Pins are needed for the finger joints of a prosthetic hand, six to a hand and 60 a year. Each one joins a forked link to the link that swings in it.

1. Measured from the joint's middle, two ball bearings of 3 mm bore sit at ±4.9 mm in the knuckles and ±4.2 mm in the middle joints. They must slide on by hand.
2. The fork's cheeks begin at ±6.7 mm in the knuckles and ±5.5 mm in the middle joints. They are printed nylon with holes drilled to 3.2 mm, which cannot hold a press fit.
3. The narrowest fork is 18.5 mm over its cheeks, and nothing may stand proud.
4. Each bearing loads the pin with up to 110 N.
5. The pin goes in from one side. It must stay put in daily use, yet come out from that side when a finger is replaced, with the cheeks unharmed.

The pin has to slide through the bearings, hold fast in soft nylon and still come out again. Stainless steel 303 turns and threads easily and resists rust.

The shank is ground to 2.99 mm, a push fit in the bearings. The length is 18.5 mm, flush with the narrowest fork. Epoxy holds the pin in both cheeks. The last 2 mm is knurled to 3.04 mm to key the glue. In a knuckle that knurl begins at 7.25 mm from the middle, inside the cheek and clear of the bearing.

An M1.6 thread, 3 mm deep in the knurled end, takes a puller once the joint has been warmed.

Nylon is too soft to clamp the pin, so each cheek is taken to carry it at the middle of its grip. In a middle joint that is 3.18 mm beyond the bearing's middle, and the solid shank between the bearings is bent most: 110 N × 3.18 mm / 2.62 mm³ = 134 MPa. This steel yields at about 200 MPa even when soft, so it holds. The thread reaches past a knuckle's cheek face, and its drilled hole runs on to 5.05 mm from the middle, but the hollow section there bears less: 110 N × 2.93 mm / 2.54 mm³ = 127 MPa. A 0.3 mm chamfer leads the plain end in.

The part in build123d (millimetres):

```python
"""Finger axle. z runs from the plain end to the knurled end; the joint's middle is at z = 9.25."""

from collections import namedtuple
from build123d import *

Digit = namedtuple("Digit", "at heading pitch lengths widths heights bend anchor axle")
DIGITS = {
    "Index": Digit((-103, -26.5, -2), 181, 0, (27.5, 28, 27.5), (19.5, 19, 17.5), (17, 16, 15), 20, 20.5, 18.5),
    "Middle": Digit((-110, -4.3, -2), 178, 0, (30.5, 32, 29), (19.5, 19, 17.5), (17, 16, 15), 20, 23.5, 18.5),
    "Ring": Digit((-106, 16, -2), 173, 0, (27, 31, 29), (18.5, 18.5, 17), (17, 16, 15), 20, 22, 18.5),
    "Little": Digit((-97, 33, -2), 167, 0, (20.5, 23.5, 28), (16, 16, 15), (16, 15, 14), 20, 17, 15.5),
    "Thumb": Digit((-39, -31.3, -40), -27, 90, (33, 12, 23), (22, 22, 20), (20, 19, 17), 2, 18, 20),
}
AXLE_D = 3
LEAD_IN = 0.3
SHANK_D, KNURL_D, KNURL_L = AXLE_D - 0.01, AXLE_D + 0.04, 2  # a push fit in the bearings, and a knurl that keys the glue in the cheek
PULLER_D = 1.6
PULLER_L = 3
PULLER_DRILL = 1.25
PULLER_DEPTH = 4.2
DRILL_POINT = 0.3
length = DIGITS["Index"].axle

r, head, bore = SHANK_D / 2, KNURL_D / 2, PULLER_D / 2
with BuildPart() as axle:
    with BuildSketch(Plane.XZ):
        outside = [(r - LEAD_IN, 0), (r, LEAD_IN), (r, length - KNURL_L), (head, length - KNURL_L), (head, length - LEAD_IN), (head - LEAD_IN, length)]
        inside = [(bore, length), (bore, length - PULLER_L), (PULLER_DRILL / 2, length - PULLER_L), (PULLER_DRILL / 2, length - PULLER_DEPTH), (0, length - PULLER_DEPTH - DRILL_POINT * PULLER_DRILL)]
        Polygon((0, 0), *outside, *inside, align=None)
    revolve(axis=Axis.Z)

result = axle.part
```
